Belly plate for a drone, 120 a year. It stiffens the 1 mm belly skin and seats batteries and belly panels.

Datum: x aft, y right, z up from the outer belly. It lies at z 1.1, between a bulkhead (x 115) and a spar (x 557). Main spar on top: x 372–376, y ±156.

Batteries: two, 140 × 74 mm, 0.78 kg, centred (219, ±80), splayed 45°; 15 g fore and aft.

Panels to seat:
- Camera, x 247–422, y ±141, notched to x 410 within y ±55; beside it the screws of four turn buttons, (367, ±146), (417, ±40); six 16 mm tongues at y ±22, ±72, ±125, x 243–259.
- Radio, x 384–494, y −268 to −151; sixteen screws, 3.5 mm inside its edge.
- Parachute door, x 427–552, y ±114.

Keep clear:
- Heat sink x 130–184, y ±23.
- Switch nut (239, 43).
- Leads (202, −57), (223, −55).
- Latch arm, 31 mm about (412, 0), swinging from aft to right.
- Door-edge wire y 62, spring y −17.
- Drain (441, −134).

This is one flat sheet with many openings, so I laser-cut it from 3 mm birch plywood. It glues well to skin and spars, and an opening costs only cutting time.

Each panel opening is smaller than its panel, and the rim left over is the seat: 7 mm round the radio panel, 5 mm round the parachute door, and 7 mm at the front and sides of the camera panel.

The camera opening's front corners are cut at 45°. The plate therefore reaches across under both splayed batteries, apart from small cut-outs. At 15 g each pushes 0.78 × 9.81 × 15 = 115 N fore or aft, which the glued plate spreads into the skin.

Behind the main spar the plate widens to y ±275, enough to frame the radio panel. A further opening lies on the right.

Screws get 1.6 mm pilot holes. The tongues have at least 1 mm of room all round. Cut-outs free the heat sink, switch, leads, latch arm, wire, spring and drain.

The part in CadQuery (millimetres):

```python
"""Floor. x and y are the aircraft's; z = 0 is the plate's underside, 1.1 above the outer belly."""

import cadquery as cq

BOND = 0.1  # glue line
CORNER_R = 2
SEAM = 0.4
BALL_PANEL = (247, 422, -141, 141)
DOOR = (427, 552, -114, 114)
RADIO_PANEL = (384, 494, -268, -151)
SWITCH_AT = (239, 43)
LEAD_AT = (202, -57)
ARMING_AT = (223, -55)
DRAINS = [(358, -187), (441, -134)]
BUTTONS = [(367, -146, 0), (367, 146, 180), (417, -40, 90), (417, 40, 90)]  # x, y and the way it is turned
TONGUES, TONGUE, TONGUE_TIP = (22, 72, 125), (12, 16, 2), (4, 0.8)  # y; the glued foot; reach over the skin and thickness there
RADIO_SCREW_EDGE, RADIO_SCREWS_A_SIDE = 3.5, 5
RIB_T = 3
BULKHEAD_X = 112
FLOOR_NOSE_X, FLOOR_Y = BULKHEAD_X + RIB_T + BOND, 156
FLOOR_EDGE = [(186, 25), (FLOOR_NOSE_X, 25), (FLOOR_NOSE_X, 38), (130, 57), (165, 92), (238, FLOOR_Y), (376, FLOOR_Y), (376, 275), (494, 275), (501, 264), (501, FLOOR_Y), (545, FLOOR_Y),
              (545, 146), (557, 124)]
FLOOR_BAY = [(254, 58), (300, 104), (300, 134), (404, 134)]
LEDGE = 5
RADIO_LEDGE = 7
LATCH_X = 412
LATCH_ARM = 28
FRONT_LEG_Y = 62
KICKER_AT = (429, -17)
WOOD_PILOT = 1.6
HANDS = (-1, 1)  # left, right
TUB_ROOM = (DOOR[0] + LEDGE, DOOR[1] - LEDGE, DOOR[2] + LEDGE, DOOR[3] - LEDGE)


def radio_screws():
    x0, x1, y0, y1 = grown(RADIO_PANEL, -RADIO_SCREW_EDGE)
    last = RADIO_SCREWS_A_SIDE - 1
    return [(x0 + (x1 - x0) * i / last, y0 + (y1 - y0) * j / last) for i in range(last + 1) for j in range(last + 1) if {i, j} & {0, last}]


def grown(box, by):
    return box[0] - by, box[1] + by, box[2] - by, box[3] + by


def middle_of(box):
    return (box[0] + box[1]) / 2, (box[2] + box[3]) / 2


def handed(box, hand):
    return (*box[:2], *sorted(hand * y for y in box[2:]))


def both_sides(half):
    return [(x, -y) for x, y in half] + half[::-1]


def oblong(box, radius=0):
    block = cq.Workplane("XY").moveTo(*middle_of(box)).rect(box[1] - box[0], box[3] - box[2]).extrude(RIB_T)
    return block.edges("|Z").fillet(radius) if radius else block


def rounded(points, radius=0):
    block = cq.Workplane("XY").polyline(points).close().extrude(RIB_T)
    return block.edges("|Z").fillet(radius) if radius else block


floor = (
    rounded(both_sides(FLOOR_EDGE))
    .cut(rounded(both_sides(FLOOR_BAY), LEDGE))
    .cut(oblong(TUB_ROOM, LEDGE))
    .cut(oblong(grown(RADIO_PANEL, -RADIO_LEDGE), CORNER_R))
    .cut(oblong((455, 487, 168, 261), LEDGE))
)

# room for the latch arm, the wire at the door's edge, the door's spring, the switch, the leads and the drain
floor = (
    floor
    .cut(rounded([(LATCH_X - 9, KICKER_AT[1]), (TUB_ROOM[0] + 1, KICKER_AT[1]), (TUB_ROOM[0] + 1, LATCH_ARM - 2), (LATCH_X + 12, LATCH_ARM + 4), (LATCH_X - 9, LATCH_ARM + 4)]))
    .cut(oblong((DOOR[0], TUB_ROOM[0] + 1, FRONT_LEG_Y - 3, FRONT_LEG_Y + 3)))
    .cut(oblong((KICKER_AT[0] - 2, TUB_ROOM[0] + 1, KICKER_AT[1] - 7, KICKER_AT[1] + 7)))
    .cut(cq.Workplane("XY").moveTo(*SWITCH_AT).circle(13 / 2).extrude(RIB_T))
    .cut(oblong((LEAD_AT[0] - 7, ARMING_AT[0] + 7, LEAD_AT[1] - 7, -22), LEDGE))
    .cut(cq.Workplane("XY").moveTo(*DRAINS[1]).circle(8 / 2).extrude(RIB_T))
)

for y in TONGUES:
    room = grown((BALL_PANEL[0] - TONGUE_TIP[0] - SEAM, BALL_PANEL[0] + TONGUE[0] + 1, y - TONGUE[1] / 2, y + TONGUE[1] / 2), 1)
    for hand in HANDS:
        floor = floor.cut(oblong(handed(room, hand), 1))

pilots = (
    cq.Workplane("XY")
    .pushPoints(radio_screws() + [button[:2] for button in BUTTONS])
    .circle(WOOD_PILOT / 2)
    .extrude(RIB_T)
)

result = floor.cut(pilots)
```
